- Connects a wrist joint's reducer to the next link of a robot arm. Datum: the link's face, z toward the reducer.
- Link: bore Ø55 × 6 deep. Eight M3 hexagon screws on Ø62, heads 5.5 across flats, are already started when the joint arrives. They are tightened from the side to 1.3 N m. An M2.5 locating screw, midway between two of them, reaches in to radius 24.8 at z −3.5.
- Reducer: face at z 8.5, Ø50, bore Ø38; eight M3×20 socket screws on Ø44.
- A cable tube, Ø10.04 at its foot, is pressed in on the axis; wires run through its Ø8 bore.
- The joint's fixed housing starts at z 9.5. A rubber band of Ø75 closes the gap, over a sliding ring of Ø71 bore.
- 50 N m at most. Splash and dust.
- Yearly need: 6,000.

The link's screws are already in place, so the flange has to pass over their heads. Eight keyholes do that: Ø6.8 to enter, then a 12° twist along a 3.4 mm slot.

Each head then bears only on the slot's edges. Its round face, Ø4.57 at the least, leaves about 5 mm² there. A preload of 2.2 kN gives up to 450 MPa, far over the yield of 6061, so the part is 7075-T6, which yields near 500 MPa. It is turned, drilled, slotted and anodised.

The flange is 5.5 mm thick. Above it the hub narrows to Ø53, which leaves a 4 mm slot below the housing for heads and spanner. The rim is Ø75 up to z 4.5, where the band stands, then Ø71 for the sliding ring.

A Ø54.96 spigot centres the link and a Ø37.96 pilot the reducer. The socket heads sit in a recess inside the spigot. A 2.6 mm notch takes the locating screw. The tube's seat is 6 mm long above a Ø8 lip.

CAD program (CadQuery, mm):

```python
"""Small output flange. The link's face lies at z = -54.5; z points toward the reducer."""

import math
import cadquery as cq

neck_d = 75
out = 54.5
rim_d, rim_t = 75, 4.5
# seam
flange_t = 5.5
seam_circle, seam_count, seam_m = 62, 8, 3
key_d, twist = 6.8, 12
spigot_d, spigot = 55, 6
lock_m, lock_at = 2.5, 3.5
hub_d = 53
# strain wave unit, size 14
pilot_d = 38
spline = -46
gear_m = 3
spline_circle, spline_count = 44, 8
# cable way
tube_bore = 8

BAND_T = 1
SLIDER_T = 1
FIT = 0.04
LEAD_IN = 0.5
PILOT = 1.2

step_d = neck_d - 2 * (BAND_T + SLIDER_T)
tube_from = -out + 2.5
web = -out + 0.5  # seat of the output screws
journal = 10  # the cable tube's turned end
band = rim_t - out  # the seam band's lower edge
METRIC = {2: (0.4, 2.4, 3.8, 1.5), 2.5: (0.45, 2.9, 4.5, 2), 3: (0.5, 3.4, 5.5, 2.5), 4: (0.7, 4.5, 7, 3), 6: (1, 6.6, 10, 5)}


def sin(angle):
    return math.sin(math.radians(angle))


def cos(angle):
    return math.cos(math.radians(angle))


def polar(r, angle):
    return (r * cos(angle), r * sin(angle))


def evenly(count):
    """Angles of a screw ring that straddles the x axis."""
    return [(k + 0.5) * 360 / count for k in range(count)]


def broken(corners):
    """A turned outline of (diameter, z) or (diameter, z, chamfer) corners, as (radius, z) points."""
    points = [cq.Vector(c[0] / 2, c[1]) for c in corners]
    outline = []
    for k, (corner, p) in enumerate(zip(corners, points)):
        sides = (points[k - 1], points[(k + 1) % len(points)])
        outline += [p + (q - p).normalized() * corner[2] for q in sides] if len(corner) > 2 else [p]
    return [(round(p.x, 4), round(p.y, 4)) for p in outline]


def keyhole():
    """Each hexagon head enters by the wide end; a twist brings it over the slot."""
    r, half, depth = seam_circle / 2, METRIC[seam_m][1] / 2, spigot + flange_t
    return (
        cq.Workplane("XY", origin=(0, 0, -out - spigot))
        .moveTo(*polar(r + half, twist))
        .threePointArc(polar(r + half, twist / 2), (r + half, 0))
        .threePointArc((r, -half), (r - half, 0))
        .threePointArc(polar(r - half, twist / 2), polar(r - half, twist))
        .close()
        .extrude(depth)
        .moveTo(*polar(r, twist))
        .circle(key_d / 2)
        .extrude(depth)
    )


def notch_sizes():
    """Width of the notch for the locating screw, and how far its floor lies inside the port."""
    return lock_m + 0.1, lock_at - lock_m / 2 - 0.3


def lock_notch():
    width, floor = notch_sizes()
    return cq.Workplane("XY", origin=(spigot_d / 2 - 3, 0, -out - floor)).box(10, width, spigot, centered=(True, True, False)).translate((0, 0, -spigot))


def output_flange_outline():
    """Only its rim is seen."""
    face, recess = -out, spline_circle + METRIC[gear_m][2] + 1
    tip, back, pilot = face - spigot + LEAD_IN, face + flange_t, spline + PILOT
    return [
        (tube_bore, web, 0.3), (recess, web), (recess, tip, 0.3),
        (spigot_d - FIT, tip, LEAD_IN), (spigot_d - FIT, face),
        (rim_d, face, 0.3), (rim_d, band, 0.3),
        # the seam band stands on the flange's full rim
        (step_d, band), (step_d, back),
        (hub_d, back), (hub_d, spline, 0.3),
        (pilot_d - FIT, spline), (pilot_d - FIT, pilot, 0.3), (pilot_d - 4, pilot), (pilot_d - 4, spline),
        (journal, spline, 0.3), (journal, tube_from), (tube_bore, tube_from),
    ]


part = cq.Workplane("XZ").polyline(broken(output_flange_outline())).close().revolve(360, (0, 0, 0), (0, 1, 0))

for a in evenly(seam_count):
    part = part.cut(keyhole().rotate((0, 0, 0), (0, 0, 1), a))

part = (
    part.copyWorkplane(cq.Workplane("XY", origin=(0, 0, spline)))
    .pushPoints([polar(spline_circle / 2, a) for a in evenly(spline_count)])
    .hole(METRIC[gear_m][1])
)

result = part.cut(lock_notch())
```
